- Needed: 50,000 a year of the rod that carries the piston's force out of a compact air cylinder.
- Datum: the housing's front face with the rod drawn in; depths inward. The rod travels 10.3 mm outward.
- Guide: a collar with a 6 mm bore, from 0.5 to 8.0, holding a 6 mm rubber lip seal that must slide on over the rod's outer end.
- Piston: front face at 18.3, rear face at 24.5, which is its stop. It has a reamed 4 mm hole with a 90° countersink, 5.6 mm wide, at the rear. The joint must be airtight.
- Load: fixed by an M3 screw while a 5 mm spanner holds the rod, also when drawn in.
- Room in front of the housing, with the rod drawn in: 7 mm.
- Forces: 113 N pushing, 85 N pulling at 10 bar; stops 0.18 kg from 500 mm/s.
- Indoor air, no oil; workshop damp possible.

Damp air and a sliding seal call for a smooth rod that does not rust, and the piston's countersink invites a flared end. Stainless 304 suits both. The rod is turned, then shank and spigot are ground in one holding so that they share an axis.

The shank is 5.96 mm, which leaves 0.04 mm of play in the guide. It stands out 3.5 mm, the length of the 5 mm spanner flats, and these run out just before the collar. A 30° taper brings the tip down to about 5.15 mm to open the lip seal gently. The M3 hole has 6 mm of full thread and leaves 1 mm of wall at the flats.

At the rear, a 4.025 mm spigot presses into the piston's hole and seals there. Its end is hollowed 3 mm wide, leaving a lip about 0.5 mm thick. Flared to 5.2 mm, the lip locks the piston against the shoulder and stays 0.2 mm short of its rear stop.

The part in build123d (millimetres):

```python
"""Rod, built about z: its outer end is on z = 0, 3.5 mm in front of the housing's front face, and its piston end points to -z."""

import math
from build123d import *

STROKE = 10  # +1.0 / 0
TRAVEL = STROKE + 0.3  # stop to stop, so that no cylinder falls short of its stroke
LEAD_IN = 30  # degrees, on the rod's tip, which the lip seal has to pass
LENGTH = 17 + STROKE
REAR_WALL = 2.5
BORE_DEPTH = LENGTH - REAR_WALL
RING_AT = 1.5
RING_T = 1
GUIDE_D = 6  # reamed H7
NOSE_L = 2
COLLAR_L = 7.5
COLLAR_AT = RING_AT + RING_T - NOSE_L
PISTON_AT = COLLAR_AT + COLLAR_L + TRAVEL
PISTON_L = BORE_DEPTH - PISTON_AT
PISTON_HOLE_D = 4  # reamed H7
PISTON_CSK_D = 5.6  # 90 degrees; the rod's lip is staked into it
ROD_D = GUIDE_D - 0.04  # ground; the running play comes off the rod
ROD_OUT = 3.5  # stands out of the body when drawn in
ROD_L = ROD_OUT + PISTON_AT  # tip to shoulder
TIP_CHAMFER_L = 0.7
FLATS_AF = 5  # for a 5 mm spanner
FLATS_L = ROD_OUT  # then they run out at 45 degrees, ahead of the collar
ROD_THREAD_D, ROD_THREAD_PITCH, ROD_THREAD_DEPTH = 3, 0.5, 6  # M3 x 0.5 for the load, full thread
ROD_TAP_LEAD = 3 * ROD_THREAD_PITCH
ROD_TAP_DEPTH = ROD_THREAD_DEPTH + ROD_TAP_LEAD
ROD_DRILL_D, ROD_DRILL_DEPTH, ROD_CSK_D = ROD_THREAD_D - ROD_THREAD_PITCH, ROD_TAP_DEPTH + 3 * ROD_THREAD_PITCH, 3.4
DRILL_POINT = 140  # degrees
SPIGOT_D = PISTON_HOLE_D + 0.025  # ground to s6; the press fit seals between the two chambers
HOLLOW_D, HOLLOW_DEPTH = 3, 1  # leaves a lip of 0.5 on the spigot's end, which a cone flares with about 2 kN
LIP_D, LIP_MOUTH_D = 5.2, 4  # as flared; it locks the piston against the shoulder
SPIGOT_L = PISTON_L - (PISTON_CSK_D - LIP_D) / 2  # ends below the piston's rear stop


def drill_point(d):
    """Length of the cone that a drill leaves."""
    return d / 2 / math.tan(math.radians(DRILL_POINT / 2))


tip = ROD_D / 2 - TIP_CHAMFER_L * math.tan(math.radians(LEAD_IN))
end, flare = -ROD_L - SPIGOT_L, (LIP_D - SPIGOT_D) / 2
with BuildPart() as rod:
    with BuildSketch(Plane.XZ):  # tapping hole, staked lip, spigot, shoulder, shank and tip
        Polygon((ROD_DRILL_D / 2, 0), (ROD_DRILL_D / 2, -ROD_DRILL_DEPTH), (0, -ROD_DRILL_DEPTH - drill_point(ROD_DRILL_D)), (0, end), (LIP_D / 2, end),
                (SPIGOT_D / 2, end + flare), (SPIGOT_D / 2, -ROD_L), (ROD_D / 2, -ROD_L), (ROD_D / 2, -TIP_CHAMFER_L), (tip, 0), align=None)
    revolve(axis=Axis.Z)
    with BuildSketch(Plane.XZ):  # hollow inside the lip
        Polygon((0, end), (LIP_MOUTH_D / 2, end), (HOLLOW_D / 2, end + (LIP_MOUTH_D - HOLLOW_D) / 2), (HOLLOW_D / 2, end + HOLLOW_DEPTH),
                (0, end + HOLLOW_DEPTH + drill_point(HOLLOW_D)), align=None)
    revolve(axis=Axis.Z, mode=Mode.SUBTRACT)
    CounterSinkHole(ROD_THREAD_D / 2, ROD_CSK_D / 2, ROD_TAP_DEPTH, counter_sink_angle=90)
    with BuildSketch(Plane.YZ):  # spanner flats
        Polygon((FLATS_AF / 2, 0), (FLATS_AF / 2, -FLATS_L), (GUIDE_D / 2, -FLATS_L - (GUIDE_D - FLATS_AF) / 2), (GUIDE_D / 2, 0), align=None)
        mirror(about=Plane.YZ)
    extrude(amount=ROD_D / 2, both=True, mode=Mode.SUBTRACT)

result = rod.part
```
